An air cylinder raises and lowers the sewing head at the end of a machine's arm. Design what holds the cylinder.

Datum: front face of the arm's end plate, and the arm's middle.
- End plate: steel, 24 mm thick, 166 mm wide, with a flat top.
- Cylinder: upright, 39 mm ahead of the face, 64 mm square, its lower face 15 mm above the plate's top. Four long M6 screws come down through it on a 48 mm square.
- Its 16 mm rod points down to the head.
- Two 6 mm air hoses enter the cylinder from below, 15 mm ahead of the face and 7 mm either side of the middle.
- At 0.45 MPa the 50 mm piston pushes with 880 N, and the cylinder pushes back upward as much.
- A sheet cover encloses it.
- 150 a year.

The cylinder stands ahead of the plate, so the bracket is a short cantilever. I mill it from 15 mm 6061 plate, which fills the height given and is thick enough for M6 threads.

The upward push bends it most at its hold-down screws, 51 mm from the cylinder's axis: 880 × 51 = 44,900 N mm. It is 80 mm wide, and the 53 mm left beside the three screw holes takes that with 23 N/mm². The piece is 96 mm long: it covers the full 24 mm of the end plate and ends 1 mm ahead of the cylinder.

Three M8 screws hold it down on the middle of the end plate. The upward push tips it about its rear edge, 12 mm behind the screws, so together they carry 880 × 63 / 12 = 4.6 kN, about 1.5 kN each.

A 22 mm hole clears the rod by 3 mm all round, and two 8 mm holes pass the hoses. Flat faces and upright holes keep it to two set-ups.

The model, in FreeCAD:

```python
"""Cylinder bracket.

x runs to the rear, with the end plate's front face at x = 146; y = 0 is the arm's middle, and z = 0 the plate's top.
"""

import FreeCAD as App
import Part
from FreeCAD import Vector

PLATE = 24
NOSE_X = 146
SLIDE_T = 18
BRACKET_T = 15
RAIL_20 = (20, 17.5, 5, 44, 77.5, 30, 32, 36)          # HGR20 and HGH20CA: rail w, h, screw; block w, l, height, holes across and along
CLEAR = {3: 3.4, 4: 4.5, 5: 5.5, 6: 6.6, 8: 9, 10: 11, 16: 17.5}       # clearance holes


def grid(us, vs):
    return [(u, v) for u in us for v in vs]


def both(offset, middle=0):
    return middle - offset, middle + offset


def holes(points, diameter, start, end):
    return [Part.makeCylinder(diameter / 2, end - start, Vector(x, y, start)) for x, y in points]


SLIDE_BACK = NOSE_X - RAIL_20[5]
SLIDE_X = SLIDE_BACK - SLIDE_T / 2
BRACKET_HOLES = grid([NOSE_X + PLATE / 2], (-30, 0, 30))
CYLINDER_HOLES, LIFT_PORTS = grid(both(24, SLIDE_X), both(24)), grid([SLIDE_X + 24], both(7))


def make_cylinder_bracket():
    x0, x1 = SLIDE_X - 33, NOSE_X + PLATE
    y0, y1 = both(40)
    plate = Part.makeBox(x1 - x0, y1 - y0, BRACKET_T, Vector(x0, y0, 0))
    corners = [e for e in plate.Edges if e.BoundBox.ZLength > BRACKET_T / 2]
    plate = plate.makeFillet(5, corners)

    tools = holes(BRACKET_HOLES, CLEAR[8], 0, BRACKET_T)
    tools += holes(CYLINDER_HOLES, 6, 0, BRACKET_T)
    tools += holes([(SLIDE_X, 0)], 22, 0, BRACKET_T)
    tools += holes(LIFT_PORTS, 8, 0, BRACKET_T)
    return plate.cut(Part.makeCompound(tools))


result = make_cylinder_bracket()
Part.show(result)
```
